Where a robot's arm swings sideways, a 10 mm aluminium cheek is bolted to the output of a gear. A ring on the cheek's outer side takes the screw heads and is what visitors see.

Interfaces, all about the gear's axis:
- Twelve M3 screws on a 40 mm circle, 16 mm long. The gear's threads are 4.5 mm deep, and the screws should use at least 4 mm.
- A cap with a 24.08 mm stem, 5.5 mm long, is pressed into the middle. Its flange is 31 mm across.

Other needs:
- Joint torque 24 N m lasting, 54 N m peak.
- No sharp edges or standing screw heads; a strong accent colour.
- Two shoulders, one robot.

Screw length fixes the section. Of 16 mm, 10 pass the cheek and 4 go into the gear, so 2 mm of ring remain under each head. I make the ring 6 mm thick and sink the heads 4 mm, which puts them 1 mm below the face.

At 54 N m each screw has to hold 54 / 0.020 / 12 = 225 N by friction. An M3 at 2 kN gives about 300 N at a friction of 0.15.

The bore is 24 mm for the cap's press fit. The counterbores begin at 16.75 mm radius, outside the cap's flange at 15.5 mm, so the screws can be reached with the cap in place. The outside is 62 mm, with a 2.5 mm chamfer towards the visitor.

It is turned from aluminium, counterbored on the mill, tumbled and anodised red.

The part in build123d (millimetres):

```python
"""Shoulder ring."""

import functools
import math
from build123d import *

CLEAR = {2: 2.4, 2.5: 2.9, 3: 3.4, 4: 4.5, 5: 5.5, 6: 6.6, 8: 9}
COUNTERBORE = {2: 4.5, 2.5: 5.5, 3: 6.5, 4: 8, 5: 10, 6: 11, 8: 15}
LEAD = 0.5  # lead-in chamfer of bores and spigots
piece = functools.cache


def polar(r, angle):
    return r * math.cos(math.radians(angle)), r * math.sin(math.radians(angle))


def facing(point, way):
    """A place whose z axis points the given way: out of a hole, toward a screw's head."""
    return Plane(point, x_dir=(1, 0, 0) if way[2] else (0, 0, 1), z_dir=way).location


def circle_of(pcd, angles, z=0, way=1):
    """Places on a bolt circle; angles is a list, or a count of evenly spaced ones."""
    angles = [k * 360 / angles for k in range(angles)] if isinstance(angles, int) else angles
    return [facing((*polar(pcd / 2, a), z), (0, 0, way)) for a in angles]


def chamfered(points):
    """An outline whose corners (a, b, size) are chamfered."""
    out = []
    for before, here, after in zip([points[-1], *points], points, [*points[1:], points[0]]):
        corner = Vector(here[:2])
        out += [tuple(corner + (Vector(p[:2]) - corner).normalized() * here[2])[:2] for p in (before, after)] if len(here) > 2 else [here]
    return out


def outline(points, plane=Plane.XY):
    """A sketch whose corners (x, y, radius) are rounded."""
    with BuildSketch(plane) as sketch:
        area = sum(a[0] * b[1] - a[1] * b[0] for a, b in zip(points, [*points[1:], points[0]]))
        Polygon(*[p[:2] for p in (points if area > 0 else points[::-1])], align=None)
        for p in points:
            if len(p) > 2:
                fillet(sketch.vertices().sort_by_distance((*p[:2], 0))[0], p[2])
    return sketch.sketch


def turned(*points, mode=Mode.ADD):
    """Revolves an outline of (radius, z) or (radius, z, chamfer) about z."""
    revolve(outline(chamfered(points), Plane.XZ), Axis.Z, mode=mode)


def cut_with(places, *profile):
    """Sinks a round cutter, given as (radius, z) from its mouth to its tip, at each place."""
    cutter = Solid.revolve(Face(Wire.make_polygon([(r, 0, z) for r, z in [(0, profile[0][1]), *profile, (0, profile[-1][1])]])), 360, Axis.Z)
    with Locations(*places):
        add(cutter, mode=Mode.SUBTRACT)


def counterbore(places, m, sink, depth):
    cut_with(places, (COUNTERBORE[m] / 2, 0), (COUNTERBORE[m] / 2, -sink), (CLEAR[m] / 2, -sink), (CLEAR[m] / 2, -depth))


REDUCERS = {17: dict(flange=(84, 7), pcd=74, m=3, body=(64, 28.5), face=20, length=56.5, bore=19, shaft=24, output=(54, 40, 3), pilot=32, input=(32, 25.5, 3)),
            32: dict(flange=(147, 11), pcd=132, m=5, body=(115, 32.5), face=25, length=65.5, bore=36, shaft=44, output=(97, 72, 5), pilot=58, input=(54, 45, 4))}
RING_D = 62
RING_T = 6
RING_SINK = 4
RING_BORE = 24


@piece
def make_shoulder_ring():
    """Clamps the front cheek to the reducer's output."""
    with BuildPart() as collar:
        turned((RING_BORE / 2, 0), (RING_D / 2, 0), (RING_D / 2, RING_T, 2.5), (RING_BORE / 2, RING_T, LEAD))
        counterbore(circle_of(REDUCERS[17]["output"][1], 12, RING_T), 3, RING_SINK, RING_T)
    return collar.part


result = make_shoulder_ring()
```
